A hollow shaft carries the drive from a belt pulley to a strain-wave gear in a robot's elbow, while cables pass through its middle.

Distances run forward from the rear face of its tail bearing:
- Tail bearing: 35 bore, 10 wide, at 0 to 10.
- Pulley: bored 35, behind the bearing, from 0 to −23.5; one M4 set screw at −9.
- Gear's input: a steel tube, 38 outside and 29 inside, starting at 134, with two flats at right angles in its first 13 mm. It can be propped from its far end during fitting.
- A cable tube, 26 outside, runs through the whole shaft and turns slowly with the forearm.
- A fixed tube, bored 51, surrounds it from 11 to 148.
- About 2.5 N m peak at up to 2,750 rpm.
- 400 a year.

Torque hardly matters here: at the 35/29 mm tail, 2.5 N m gives 2,500 / 4,450, under 1 MPa. Room and running true decide the shape. I turn it from 6061-T6 tube, which is light on the fast side of the gear.

The bore is 29 mm, the same as the gear's input, and leaves 1.5 mm round the cable tube. Outside, the shaft steps from 35 mm under pulley and bearing to 40, which gives the bearing its shoulder, and to 48 round the socket. That still clears the outer tube by 1.5 mm.

The socket is 14 mm deep and 0.06 mm smaller than the gear's 38 mm input. Warmed by 120 K it opens by 23.6 × 10⁻⁶ × 38 × 120 = 0.11 mm and slides on. Two M5 set screws on the input's flats back up the shrink fit. A flat at the tail takes the pulley's set screw, so that a burr there can't jam the pulley.

The part in OpenSCAD (millimetres):

```openscad
// J4 drive shaft. z runs forward along it, and the tail bearing's rear face lies at z = -46.

$fn = 96;
eps = 0.01;

PILOT_PLAY = 0.04;
SHAFT_GRIP = 0.01;
SHRINK_GRIP = 0.06;  // of the J4 shaft, which is warmed and shrunk on its wave generator
LEAD = 0.5;  // chamfer on spigots and at the mouths of seats
BEARING_6907 = [35, 55, 10];
BULKHEAD = [-46, -30];
J4_SEAT = 114;
BELT_FROM_MOTOR = 18;

WAVE_HUB = [29, 38, -26];  // bore, diameter and start of the input
SHAFT_TAIL = -68;
SHAFT_SOCKET = J4_SEAT + WAVE_HUB[2];
SHAFT_D = 40;
SHAFT_BORE = WAVE_HUB[0];
SOCKET_D = 48;
SHAFT_SHOULDER = BULKHEAD[0] + BEARING_6907[2];
SHAFT_FLAT = BEARING_6907[0] / 2 - 0.8;
SOCKET_BORE = WAVE_HUB[1] - SHRINK_GRIP;
SOCKET_END = SHAFT_SOCKET + 14;
TAIL_R = (BEARING_6907[0] - PILOT_PLAY / 2) / 2;
BEARING_R = (BEARING_6907[0] + SHAFT_GRIP) / 2;

SHAFT_PROFILE = [
    // tail
    [TAIL_R - LEAD, SHAFT_TAIL],
    [TAIL_R, SHAFT_TAIL + LEAD],
    [TAIL_R, BULKHEAD[0] - 1],
    // bearing seat
    [BEARING_R, BULKHEAD[0] - 0.5],
    [BEARING_R, SHAFT_SHOULDER],
    // shaft
    [SHAFT_D / 2, SHAFT_SHOULDER],
    [SHAFT_D / 2, SHAFT_SOCKET - 12],
    // socket
    [SOCKET_D / 2, SHAFT_SOCKET - 6],
    [SOCKET_D / 2, SOCKET_END - LEAD],
    [SOCKET_D / 2 - LEAD, SOCKET_END],
    [SOCKET_BORE / 2 + LEAD, SOCKET_END],
    [SOCKET_BORE / 2, SOCKET_END - LEAD],
    [SOCKET_BORE / 2, SHAFT_SOCKET],
    // bore
    [SHAFT_BORE / 2, SHAFT_SOCKET],
    [SHAFT_BORE / 2, SHAFT_TAIL]
];

SET_SIZE = 5;
SET_THREAD = 6;
PULLEY_Z = BULKHEAD[0] - BELT_FROM_MOTOR + 1;  // where the teeth of the J4 pulleys begin

module shaft_flat() {
    translate([-10, SHAFT_FLAT, PULLEY_Z + 3])
        cube([20, 2, 10]);
}

module shaft_set() {
    for (a = [0, 90])
        rotate([0, 0, a])
            translate([SOCKET_D / 2 - SET_THREAD, 0, SHAFT_SOCKET + 7])
                rotate([0, 90, 0])
                    cylinder(d = SET_SIZE, h = SET_THREAD + eps);
}

difference() {
    rotate_extrude() polygon(SHAFT_PROFILE);
    shaft_flat();
    shaft_set();
}
```
